The waist of a palletizing robot is driven by a motor beside its axis. This gear takes the motion to the hollow input sleeve of the reducer.

Datum: the top face of the sleeve's flange, on the waist axis, z up. The flange is 170 mm across, with six M8 threads on a 152 mm circle. The pinion has 30 teeth, module 2.5, 20°, on an axis 160 mm away; its teeth span z −5 to 24. A ball bearing, 100 × 125 × 13, runs on the turntable's cable tube inside and must sit in this gear at z 9 to 22. Above the bearing, the turntable has a shoulder 108 mm across at z 22.5; the chamber is 258 mm across, with its roof at z 30.

The pinion brings 28 N m continuously and 71 N m at peak; the gear turns at up to 914 rpm, in grease. Backlash shows at the gripper. Yearly need: 300.

The centre distance settles the teeth: 2 × 160 / 2.5 − 30 = 98, with a tip diameter of 250 mm, 4 mm clear of the chamber all round.

I use 42CrMo4, quenched and tempered before cutting, and finish-hob the teeth on the ground register. No later quench can then warp this thin ring. The price is a softer flank: it bears about 750 MPa, against an estimated 630 at peak torque.

The face is 25 mm wide, from z −3 to 22, so the pinion overlaps it on both sides. 0.5 mm remains between the bearing and the turntable's shoulder, and 8 mm between the gear and the roof. The lowest 3 mm form a 170 mm register over the sleeve's flange, which centres the gear.

From above, the bore takes the bearing with a press fit against a shoulder of 117 mm bore. Six counterbores, 9 mm deep, sink the M8 heads below the face.

CAD program (build123d, mm):

```python
"""Centre gear. Here z = 0 is its lower face, 3 mm below the brief's datum."""

import math
from types import SimpleNamespace as Sizes
from build123d import *

SLOT_PLAY = 0.5  # a dowel beside a pilot takes only torque, so it stands in a radial slot
GROOVE_WIDTH = 4
MODULE = 2.5
WHEEL_TEETH = 98
WHEEL_WIDTH = 25
RING_PRESS = 0.03
GEAR_BEARING = (100, 125, 13)
X, Y, Z = Vector(1, 0, 0), Vector(0, 1, 0), Vector(0, 0, 1)
ADD = Mode.ADD
CUT = Mode.SUBTRACT
PITCH = {3: 0.5, 4: 0.7, 5: 0.8, 6: 1, 8: 1.25, 10: 1.5, 12: 1.75, 16: 2}
CLEARANCE = {3: 3.4, 4: 4.5, 5: 5.5, 6: 6.6, 8: 9, 10: 11, 12: 13.5, 16: 17.5}
LEAD_IN, DRILL_POINT = 0.8, 118


def polar(radius, angle, centre=(0, 0)):
    return centre[0] + radius * math.cos(math.radians(angle)), centre[1] + radius * math.sin(math.radians(angle))


def ring(place, circle, count, start=0):
    return [place * Pos(*polar(circle / 2, start + 360 * k / count)) for k in range(count)]


def outline(*corners):
    """A polygon; a third number rounds that corner."""
    with BuildSketch(mode=Mode.PRIVATE) as sketch:
        Polygon(*[corner[:2] for corner in corners], align=None)
        for x, y, *radius in corners:
            if radius:
                fillet(sketch.vertices().sort_by_distance((x, y, 0))[0], radius[0])
    return sketch.sketch


def oblong(x0, x1, y0, y1, *radius):
    return outline((x0, y0, *radius), (x1, y0, *radius), (x1, y1, *radius), (x0, y1, *radius))


def prism(sketch, axis, start, end, mode=ADD, draft=0, edge=0):
    """Extrudes a sketch along X (drawn in y, z), Y (x, z) or Z (x, y), with draft toward its end and a radius round that end."""
    plane, way = {"X": (Plane.YZ.offset(start), X), "Y": (Plane.XZ.offset(-start), Y), "Z": (Plane.XY.offset(start), Z)}[axis]
    way = way * math.copysign(1, end - start)
    solid = Solid.extrude(plane * sketch.face(), way * abs(end - start))
    if draft:
        solid = solid.draft([face for face in solid.faces() if abs(face.normal_at().dot(way)) < 0.5], Plane(plane.origin, z_dir=way), draft)
    if edge:
        solid = solid.fillet(edge, solid.faces().sort_by(Axis((0, 0, 0), way))[-1].edges())
    add(solid, mode=mode)


def spin(profile, place=Location(), mode=ADD):
    """Revolves a profile of (radius, height) about the z of a place, or of several."""
    with Locations(*(place if isinstance(place, list) else [place])):
        add(Solid.revolve(Plane.XZ * outline(*profile).face(), 360, Axis.Z), mode=mode)


def contour(steps, mouths=()):
    """The (radius, z) line of turned steps [(diameter, from, to), ...], with a lead-in on each free corner, or at the mouths of a bore; a cone bridges a gap."""
    sign, line = -1 if mouths else 1, []
    for k, (d, start, end) in enumerate(steps):
        for z, other, way in ((start, k - 1, 1), (end, k + 1, -1)):
            free = z in mouths if mouths else not 0 <= other < len(steps) or d - steps[other][0] > 3 * LEAD_IN and z in steps[other][1:]
            line += [(d / 2 - sign * LEAD_IN, z), (d / 2, z + way * LEAD_IN)][::way] if free else [(d / 2, z)]
    return line


def cut(name, kind, places, d, depth, through=False, cored=0, pitch=None):
    """A machined feature. face and flat take stock off above their place; bore, counterbore, undercut, countersink, groove, slot, drill, ream and tap go down from it."""
    return Sizes(name=name, kind=kind, places=places if isinstance(places, list) else [places], d=d, depth=depth, through=through, cored=cored, pitch=pitch or PITCH.get(d))


def dowel_slot(d):
    """Grips a dowel along y and leaves it free along x."""
    return oblong(-d / 2 - SLOT_PLAY, d / 2 + SLOT_PLAY, -d / 2, d / 2, d / 2 - SLOT_PLAY)


def machine(cuts):
    point = 1 / math.tan(math.radians(DRILL_POINT / 2))
    for c in cuts:
        if c.kind == "flat":
            with Locations(*c.places):
                prism(oblong(-c.d[0] / 2, c.d[0] / 2, -c.d[1] / 2, c.d[1] / 2, 10), "Z", 0, c.depth, CUT)
            continue
        if c.kind == "slot":
            with Locations(*c.places):
                prism(dowel_slot(c.d), "Z", -c.depth, 0, CUT)
            continue
        r, deep = c.d / 2, -c.depth
        if c.kind == "face":
            profile = [(0, c.depth), (r, c.depth), (r, 0), (0, 0)]
        elif c.kind == "bore":
            profile = [(0, 0), (r + LEAD_IN, 0), (r, -LEAD_IN), (r, deep), (0, deep)]
        elif c.kind == "countersink":
            profile = [(0, 0), (r, 0), (0, -r)]
        elif c.kind == "groove":
            profile = [(r + side * GROOVE_WIDTH / 2, z) for side, z in ((-1, 0), (1, 0), (1, deep), (-1, deep))]
        elif c.through or c.kind in ("counterbore", "undercut"):
            profile = [(0, 0), (r, 0), (r, deep), (0, deep)]
        elif c.kind == "drill":
            profile = [(0, 0), (r, 0), (r, deep), (0, deep - r * point)]
        else:
            core, bottom = pilot_hole(c)
            profile = [(0, 0), (r, 0), (r, deep), (core / 2, deep), (core / 2, -bottom), (0, -bottom - core / 2 * point)]
        spin(profile, c.places, CUT)


def pilot_hole(c):
    """Diameter and depth of the drill that goes before a tap or reamer."""
    return (c.d - c.pitch, c.depth + 3 * c.pitch) if c.kind == "tap" else (c.d - (0.25 if c.d > 6 else 0.15), c.depth + 2)


def turned(sizes):
    """A turned piece from its outside steps, its inside steps and its holes."""
    ends = sizes.outside[0][1], sizes.outside[-1][2]
    with BuildPart() as piece:
        spin([(0, ends[0]), *contour(sizes.outside), (0, ends[1])])
        if sizes.inside:
            line = contour(sizes.inside, ends)
            spin([(0, line[0][1]), *line, (0, line[-1][1])], mode=CUT)
        machine(sizes.cuts)
    return piece.part


def round_piece(outside, inside=(), cuts=()):
    return Sizes(outside=outside, inside=inside, cuts=cuts)


def up(height):
    return Pos(0, 0, height)


WHEEL_HOLES = ring(up(WHEEL_WIDTH), 152, 6)
CENTRE_GEAR = round_piece([(MODULE * (WHEEL_TEETH + 2), 0, WHEEL_WIDTH)], [(170.04, 0, 3), (117, 3, 12), (GEAR_BEARING[1] - RING_PRESS, 12, WHEEL_WIDTH)],
                          [cut("screw holes", "drill", WHEEL_HOLES, CLEARANCE[8], WHEEL_WIDTH - 3, through=True), cut("counterbores", "counterbore", WHEEL_HOLES, 15, 9)])
BACKLASH = 0.08
blank = CENTRE_GEAR
teeth = WHEEL_TEETH
start = 0
end = WHEEL_WIDTH

pitch = MODULE * teeth / 2
base, root, tip = pitch * math.cos(math.radians(20)), pitch - 1.25 * MODULE, pitch + MODULE + 0.3

def involute(radius):
    roll = math.acos(min(base / radius, 1))
    return math.degrees(math.tan(roll) - roll)

def flank(side):
    radii = [max(base, root) + (tip - max(base, root)) * k / 5 for k in range(6)]
    half_gap = 90 / teeth + math.degrees(BACKLASH / 2 / pitch) - involute(pitch)
    return [polar(r, side * (half_gap + involute(r))) for r in [root] * (root < base) + radii]

with BuildPart() as wheel:
    add(turned(blank))
    with BuildSketch(mode=Mode.PRIVATE) as gap:
        with BuildLine():
            left, right = Spline(*flank(1)), Spline(*flank(-1))
            Line(left @ 0, right @ 0)
            Line(left @ 1, right @ 1)
        make_face()
    with PolarLocations(0, teeth, 180 / teeth):
        prism(gap.sketch, "Z", start, end, CUT)

result = wheel.part
```
